Under each plate of a router's vacuum table hangs a plastic suction duct, 60 wide and 40 high with 5 mm corner radii, and we need the part that holds it there. Foam seals between duct and plate are 10 mm thick when free and must be squeezed to 7, so the duct's underside lies 47 mm below the plate's flat underside. The plate is 30 mm laminate that can be tapped from below. Four of these parts share one duct, which is 1,060 long; they carry its weight and the push of three seals, in dusty indoor air. The duct must come off from below for cleaning. A year's machines take 1,600.

The part must set a height, not just carry a weight, so it is a hat that pulls up solid against the plate. Its inside depth is 47 mm: 40 of duct and 7 of squeezed foam. The fitter tightens until the flanges touch, and every seal is then pressed by the same 30%.

At 1,600 a year, 2 mm DC01 sheet, laser-cut and bent, needs no tool of its own. The strip is 20 wide and 110 long over the flanges. Inside it measures 60.6, which leaves the duct 0.6 of play. The inner bend radius of 2 stays clear of the duct's 5 mm corners.

Each flange has one 6.6 hole, 90 apart, for an M5 screw. That play of 1.6 takes up bending error and the position of the threads. Tumbling rounds the edges that lie against plastic, and zinc protects the steel.

The part in build123d (millimetres):

```python
"""Duct strap."""

from build123d import *

CLEAR = {3: 3.2, 4: 4.5, 5: 5.5, 6: 6.6, 8: 9, 10: 11, 12: 13.5}
DUCT = (60, 40, 2.5)
SEAL_GAP = 7
STRAP = (110, 20, 2)
STRAP_PLAY = 0.6
STRAP_SCREW_PITCH = 90
LOW, HIGH = (Align.CENTER, Align.CENTER, Align.MIN), (Align.CENTER, Align.CENTER, Align.MAX)


def level(z):
    return Plane.XY.offset(z)


def along(y):
    return Plane.XZ.offset(-y)


def row(count, pitch, y=0):
    return [((k - (count - 1) / 2) * pitch, y) for k in range(count)]


def holes(face, spots, d, depth):
    """Holes into a face; a negative depth goes along its normal."""
    with Locations(face), Locations(*spots):
        Cylinder(d / 2, abs(depth), align=HIGH if depth > 0 else LOW, mode=Mode.SUBTRACT)


def bend_radius(t):
    return t if t < 3 else 1.5 * t


def bent(plane, line, t, length):
    """Sheet bent along its middle line, from the plane along the normal."""
    with BuildSketch(plane) as section:
        with BuildLine():
            FilletPolyline(*line, radius=bend_radius(t) + t / 2)
        trace(line_width=t)
    extrude(section.sketch, length, dir=plane.z_dir)


length, width, thick = STRAP
side, top, low = (DUCT[0] + STRAP_PLAY + thick) / 2, -thick / 2, -SEAL_GAP - DUCT[1] - thick / 2
with BuildPart() as strap:
    bent(along(width / 2), [(-length / 2, top), (-side, top), (-side, low), (side, low), (side, top), (length / 2, top)], thick, width)
    holes(level(0), row(2, STRAP_SCREW_PITCH), CLEAR[6], thick)

result = strap.part
```
